A 300 kg machinery skate is lifted on hooks at its end plates, and is steadied there by gloved hands as it swings. Each lifting point turns in a straight slot 14.5 mm square and 74 mm long, formed by a saddle that is welded over it against the plate, 138 mm above the floor. The next slot's centre is 176 mm away along the plate. The part hangs flat against the plate when idle and swings up through 180 degrees. If only two diagonal points carry, each takes 1.5 kN. It lives indoors among chains and hooks; 800 are needed a year.

A closed ring would need a weld. The slot is shut on all four sides once the saddle is on, so an open loop of round bar will do, with its two ends meeting inside. Bar of 14 mm turns freely in the 14.5 mm slot. S235 bends cold to the 28 mm centreline radius.

The loop is 134 mm wide and 90 mm deep on its centreline. That leaves 120 mm inside for a glove or hook, 28 mm between neighbouring loops, and 41 mm above the floor when it hangs. The straight top is 78 mm long, so the bends clear the saddle by 2 mm a side. Each end lies 36.5 mm deep in the slot.

With the hook in the middle, and the crossbar taken as a beam hinged at its corners, bending is 1,500 × 134/4 = 50 N m, or 187 MPa. That is below the 235 MPa yield, but it holds for an upright pull only. Chains that run to one crane hook slant, and their pull grows: at 30 degrees from upright the same sum gives 215 MPa, at 45 degrees 264 MPa, which is past yield. Nor can the loop follow a chain inwards: it stops upright against the plate's top edge, 17 mm above the slot's centre. At 30 degrees the sideways pull of 870 N, 73 mm above that edge, levers the loop's ends against the saddle with 870 × 73/17 = 3.7 kN, and the bending that this adds is not in the sum. The skate must therefore be marked for lifting with upright chains only, from a spreader beam.

The model, in CadQuery:

```python
"""Handle. A loop of round bar; its ends meet inside the saddle."""

import cadquery as cq

HANDLE_ROD = 14
HANDLE_W = 134
HANDLE_R = 28
HANDLE_GAP = 1
HANDLE_H = 90

half = HANDLE_W / 2
path = (
    cq.Workplane("XY")
    .moveTo(HANDLE_GAP / 2, 0)
    .lineTo(half - HANDLE_R, 0)
    .tangentArcPoint((HANDLE_R, -HANDLE_R))
    .lineTo(half, -HANDLE_H + HANDLE_R)
    .tangentArcPoint((-HANDLE_R, -HANDLE_R))
    .lineTo(-half + HANDLE_R, -HANDLE_H)
    .tangentArcPoint((-HANDLE_R, HANDLE_R))
    .lineTo(-half, -HANDLE_R)
    .tangentArcPoint((HANDLE_R, HANDLE_R))
    .lineTo(-HANDLE_GAP / 2, 0)
    .wire()
)

result = (
    cq.Workplane("YZ", origin=(HANDLE_GAP / 2, 0, 0))
    .circle(HANDLE_ROD / 2)
    .sweep(path)
)
```
